We need the ring that keeps apart the two live ends of a vacuum capacitor and forms part of its vacuum wall.

Each end joins a copper collar, vacuum-tight for life. The collars' flat feet face each other 46 mm apart and reach 124 mm in diameter. From each foot a lip 112.5 mm outside stands 2 mm into the ring. Behind the lips the collars are thin enough to yield. Joints already made nearby allow 800 °C at most.

The lips also centre two sets of electrodes with only 0.4 mm between them. Live parts inside reach 106 mm in diameter.

The test is 8 kV peak, and we want at least 40 mm over the outer surface. Air presses the ends together with about 1,200 N. The ring is baked at 450 °C and works indoors at up to 125 °C. Its outside is handled and wiped with alcohol. Stay within 140 mm diameter. We build 2,000 a year.

The ring has to insulate 8 kV, hold a vacuum and survive a 450 °C bake, which alumina does. It is pressed isostatically and fired. The ends and registers are then ground, because firing alone would not put both lips on one axis closely enough for a 0.4 mm gap.

The 46 mm length gives 46 mm of surface path against the 40 wanted. The outside is glazed so that it wipes clean.

The metallised ends are brazed at 780 °C. There the copper lip grows by 112.5 × 19e-6 × 760 = 1.6 mm and the alumina by about 0.6 mm. Each register is therefore 113.5 mm: 1 mm loose when cold and just filled when hot. It is 2.5 mm deep, so the 2 mm lip cannot bottom and the foot lies flat.

The 108 mm bore clears the live parts by 1 mm all round. With 125 mm outside, each end keeps a flat braze land 4.75 mm wide.

The part in CadQuery (millimetres):

```python
"""Insulator."""

import cadquery as cq

CERAMIC_D, CERAMIC_L, CERAMIC_EDGE = 125, 46, 0.5
CERAMIC_BORE = 108
REGISTER_D = 113.5
REGISTER_DEPTH = 2.5

stock = 0

register = REGISTER_D - 2 * stock

insulator = (
    cq.Workplane("XY", origin=(0, 0, -stock))
    .circle(CERAMIC_D / 2)
    .circle(CERAMIC_BORE / 2)
    .extrude(CERAMIC_L + 2 * stock)
)
for end in ("<Z", ">Z"):
    insulator = (
        insulator.faces(end)
        .workplane(origin=(0, 0, 0))
        .circle(register / 2)
        .cutBlind(-(REGISTER_DEPTH + stock))
    )

# outer rims, register rims, then the bore's rims at the ledges
insulator = (
    insulator.faces("<Z or >Z").edges(cq.selectors.RadiusNthSelector(-1))
    .chamfer(CERAMIC_EDGE + stock)
)
insulator = (
    insulator.faces("<Z or >Z").edges(cq.selectors.RadiusNthSelector(0))
    .chamfer(CERAMIC_EDGE + 2 * stock)
)
insulator = insulator.edges(cq.selectors.RadiusNthSelector(0)).chamfer(CERAMIC_EDGE)

result = insulator
```
